The outer winding of a transformer coil needs a covering that keeps five bare copper tabs off the turns beneath them.

Datum: coil axis x = y = 0, mid-height z = 0, front toward −y.

- The winding with its end collars is 103 mm wide, 145 mm deep and 166 mm high, with 23.5 mm corner radii.
- On the front, five connections come out of the winding at x +8.3 and −8.3 in turn, from z −65 to −13 in steps of 13, starting at +8.3. Each is up to two 1.7 mm wires, one above the other.
- The tabs' feet, 12 × 16 mm, are pressed onto the covering by a board and tight bands.
- The next coil's winding is 17 mm away, and air must rise between them.

A layer of turns holds 120 V. The coil runs at about 120 °C and is varnished and baked. Three per unit, 1,500 a year.

Paper can be wound straight onto the coil and follows its rounded corners, so I use aramid paper, which stands 120 °C with a wide margin. It is wrapped to 1 mm, then varnished with the coil.

For 120 V that thickness is generous. It is there so that tab feet under tight bands do not press through to the enamel. It still leaves 15 mm between neighbouring wraps for air.

The wrap covers the full 166 mm, collars included. Five 5 mm holes are punched in the front only. Two wires side by side measure 3.4 mm across, so they pass freely, and little of the winding is exposed.

The part in CadQuery (millimetres):

```python
"""Outer wrap. Covers the primary and keeps the tabs off it; only the raised loops of the wire come through."""

import cadquery as cq

LEG_W = 60
STACK = 76
COIL_H, COLLAR_H, SLEEVE_PLAY, SLEEVE_R = 166, 10, 1, 3
SLEEVE_T, SECONDARY_T, DUCT, BARRIER_T, PRIMARY_T, WRAP_T = 2, 8.5, 10, 1, 9, 1  # from the leg outward
PRIMARY_WIRE = 1.7
WEDGE_T = 4
TAP_COUNT, TAP_PITCH, TAP_X, TAP_FIRST = 5, 13, 10, 8
LEAD_WAY = 5
WINDING_H = COIL_H - 2 * COLLAR_H
BARRIER_AT = SLEEVE_T + SECONDARY_T
PRIMARY_AT = BARRIER_AT + BARRIER_T
DUCT_Y = STACK / 2 + WEDGE_T + BARRIER_AT
WRAP_AT = PRIMARY_AT + PRIMARY_T
COIL_Y = DUCT_Y + DUCT + BARRIER_T + PRIMARY_T + WRAP_T
MIDDLE_TAP = TAP_COUNT // 2
TAP_Z = TAP_FIRST + MIDDLE_TAP * TAP_PITCH - WINDING_H / 2  # the middle tap, from the middle of the coil
TAP_ROWS = [((-1) ** k, TAP_Z + (k - MIDDLE_TAP) * TAP_PITCH) for k in range(TAP_COUNT)]  # side and height
TAP_LOOPS = [(s * (TAP_X - PRIMARY_WIRE), z) for s, z in TAP_ROWS]


def coil_outline(out, duct):
    """Width, depth and corner radius, `out` from the mandrel; the ducts lie in front and behind only."""
    return LEG_W + 2 * (SLEEVE_PLAY + out), STACK + 2 * (WEDGE_T + duct + out), SLEEVE_R + out


def wound(start, build, height, duct=0):
    """A layer of the coil."""
    width, depth, radius = coil_outline(start + build, duct)
    layer = cq.Workplane("XY").box(width, depth, height).edges("|Z").fillet(radius)
    width, depth, radius = coil_outline(start, duct)
    return layer.cut(cq.Workplane("XY").box(width, depth, height).edges("|Z").fillet(radius))


loops = cq.Workplane("XZ").pushPoints(TAP_LOOPS).circle(LEAD_WAY / 2).extrude(COIL_Y)
wrap = wound(WRAP_AT, WRAP_T, COIL_H, DUCT).cut(loops)

result = wrap
```
